Above the lights of a toy's spinning propeller lies this cover, which closes on a lower half at z = 0 and is the first thing a child grabs or drops the toy on. The lower half is a bar 95.4 mm long and 13 wide with a 25.2 mm round hub; it takes 1.7 x 5 mm screws from below at x ±45 and at (−6.5, 8.4) and (6.5, −8.4), with their heads on z −3.3 and the screw floors' upper side at −2.2, at the foot of round wells 3.7 mm across that open upward. Between the halves lies a board, 82 mm long, with LEDs on its upper face at z −0.7, which must not rattle, and the shaft's end stands up to z 0.5 in the middle. The cover may rise to z 40; 200,000 are made a year.

Drops decide the material: clear polycarbonate takes knocks that would crack polystyrene, and its blue tint colours the light. It is moulded with 1.2 mm walls.

Over the blades the cover is 3 mm high, which leaves 2.5 mm above the board for the LEDs. Its sides lean 3 degrees. Two small blocks near the ends reach down to z −0.7 and hold the board on its rests.

Four posts reach down to z −2.2 and stand on the lower half's screw floors, so the screws clamp plastic on plastic and not the board. The screws end at z 1.7 in blind holes under domed bosses, and the upper side stays closed.

The hub rises in a dome to z 17 and has fine ribs inside. Two pods beside it and a step on one blade are decoration. The pods overhang, so they are hollowed from below, where the mould's core rises under them without a slide.

The part in CadQuery (millimetres):

```python
"""Propeller top."""

import math
import cadquery as cq

THIN = 1.2  # walls, and the blocks that hold the board
DRAFT = 0.0175  # 1 degree
PIN_DRAFT = 0.011  # 0.6 degrees, in the holes for screws
SMALL_PILOT_D = 1.3
ROTOR_BOARD = (82, 9.6, 0.8)
ROTOR_BOARD_Z = -1.5
PROP_TIP = 45
BLADE_W = 13
BLADE_H = 3
HUB_R = 12.6
HUB_TOP = 17
BLADE_STEP = (-20, 4, 1.2)
HUB_SCREW_R, HUB_SCREW_ANGLE, PROP_SCREW_SEAT = 10.6, 128, -3.3
POD_Y, POD_Z, POD_R, POD_LENGTH = 15.6, 9, 2.8, 15


def polar(radius, angle):
    return radius * math.cos(math.radians(angle)), radius * math.sin(math.radians(angle))


def stud(x, y, d, z0, z1, draft=DRAFT):
    """A round along z that is d across at z0 and widens toward z1."""
    length = abs(z1 - z0)
    return cq.Solid.makeCone(d / 2, d / 2 + draft * length, length, cq.Vector(x, y, z0), cq.Vector(0, 0, z1 - z0))


def post(xs, ys, z0, z1, draft=DRAFT):
    """A block along z that spans xs and ys at z0 and widens toward z1."""
    (x0, x1), (y0, y1), grow = xs, ys, draft * (z1 - z0)
    dx, dy = x1 - x0, y1 - y0
    if z1 < z0:
        dx, dy = dx - 2 * grow, dy - 2 * grow
    return cq.Workplane("XZ", origin=((x0 + x1) / 2, (y0 + y1) / 2, min(z0, z1))).wedge(
        dx, abs(z1 - z0), dy, -grow, -grow, dx + grow, dy + grow, centered=(True, False, True)
    )


def turned(corners, curve):
    """A round piece about z from points (r, z); the points of curve lie on a spline."""
    return (
        cq.Workplane("XZ")
        .polyline([*corners, curve[0]])
        .spline(curve[1:], includeCurrent=True)
        .close()
        .revolve(360, (0, 0, 0), (0, 1, 0))
    )


def dome(radius, height, skirt=0.0):
    """Half an ellipsoid on z = 0, with a drafted skirt below it."""
    curve = [(radius * c, height * s) for c, s in (polar(1, a) for a in range(2, 90, 11))] + [(0, height)]
    return turned([(0, -skirt), (radius + DRAFT * skirt, -skirt)], curve)


def blade(inset, height):
    """Half the bar's height, up or down from the seam."""
    x, y = PROP_TIP + 2.7 - inset, BLADE_W / 2 - inset
    outline = cq.Sketch().rect(2 * x, 2 * y).vertices().chamfer(3.4 - inset * 0.6)
    return cq.Workplane("XY").placeSketch(outline).extrude(height, taper=3)


def blade_step(depth):
    end, half, height = BLADE_STEP
    step = post((end + depth, 0), (depth - half, half - depth), BLADE_H + height - depth, 0.5, 0.05)
    return step.edges("not <Z").fillet(1.3 - depth)


def hub_dome(depth):
    r, top = HUB_R - depth, HUB_TOP - 0.5 - depth
    arc = cq.Edge.makeThreePointArc(
        cq.Vector(r - 0.1, 4.4, 0), cq.Vector(r * 0.72, 4.4 + (top - 4.4) * 0.69, 0), cq.Vector(0, top, 0)
    )
    curve = [(p.x, p.y) for p in arc.positions([k / 6 for k in range(6)])] + [(0, top)]
    return turned([(0, 0), (r, 0)], curve)


def propeller_screws():
    return [(PROP_TIP, 0), (-PROP_TIP, 0), polar(HUB_SCREW_R, HUB_SCREW_ANGLE), polar(-HUB_SCREW_R, HUB_SCREW_ANGLE)]


def pod_hollows():
    """Open at the bottom of each pod."""
    return [post((3 - POD_LENGTH / 2, POD_LENGTH / 2 - 3), (y - 1.1, y + 1.1), POD_Z + 1.2, POD_Z - POD_R - 1) for y in (POD_Y, -POD_Y)]


half = POD_LENGTH / 2 - POD_R

room = blade(THIN, BLADE_H - THIN).union(hub_dome(THIN)).union(blade_step(THIN - 0.1))
# leaves ribs inside the dome
rib = post((-3.5, 5), (-0.4, 0.4), BLADE_H, HUB_TOP).val()
ribs = (
    cq.Workplane("XY")
    .polarArray(8, 9, 360, 20)
    .eachpoint(lambda loc: rib.moved(loc), True, combine=True)
    .cut(hub_dome(THIN + 0.5))
)
room = room.cut(ribs)
for x, y in propeller_screws():
    room = room.cut(cq.Solid.makeCone(1.8, 1.95, 15, cq.Vector(x, y, -1), cq.Vector(0, 0, 1)))

top = (
    blade(0, BLADE_H)
    .union(hub_dome(0))
    .union(blade_step(0))
    .union(dome(3.2, 1.5, 0.5).translate((0, 0, HUB_TOP - 1.5)))
)
# domed bosses at the tips, columns on the hub
for (x, y), height in zip(propeller_screws(), (BLADE_H + 0.9, BLADE_H + 0.9, POD_Z + 1, POD_Z + 1)):
    top = top.union(dome(2.55, 1.6, height - 1.6).translate((x, y, height - 1.6)))

# a pod on each side of the dome
pod = (
    cq.Workplane("YZ", origin=(0, POD_Y, POD_Z))
    .cylinder(2 * half, POD_R)
    .pushPoints([(0, 0, half), (0, 0, -half)])
    .sphere(POD_R)
    .union(cq.Workplane("XY", origin=(0, (POD_Y + 9) / 2, POD_Z)).box(7, POD_Y - 9, 2.6))
    .union(post((-9, 9), (9, HUB_R + 0.05), 0, POD_Z).intersect(post((-3.4, 3.4), (0, POD_Y), POD_Z, 0)))
)
top = top.union(pod).union(pod.rotate((0, 0, 0), (0, 0, 1), 180))

top = top.cut(room)
for hollow in pod_hollows():
    top = top.cut(hollow)

seat = PROP_SCREW_SEAT + 1.1
for x, y in propeller_screws():
    top = top.union(cq.Solid.makeCone(1.75, 1.8, 2.6, cq.Vector(x, y, seat), cq.Vector(0, 0, 1)))
    top = top.cut(stud(x, y, SMALL_PILOT_D - 0.06, seat + 4.6, seat - 1, PIN_DRAFT))
for x, y in propeller_screws()[2:]:
    top = top.cut(stud(x, y, SMALL_PILOT_D - 0.2, POD_Z - 1, 0, PIN_DRAFT))

# holds the board down
top = top.union(
    cq.Workplane("XY", origin=(0, 0, ROTOR_BOARD_Z + ROTOR_BOARD[2]))
    .pushPoints([(ROTOR_BOARD[0] / 2 - 1.2, 0), (1.2 - ROTOR_BOARD[0] / 2, 0)])
    .box(THIN, 5, 2.8, centered=(True, True, False))
)

result = top
```
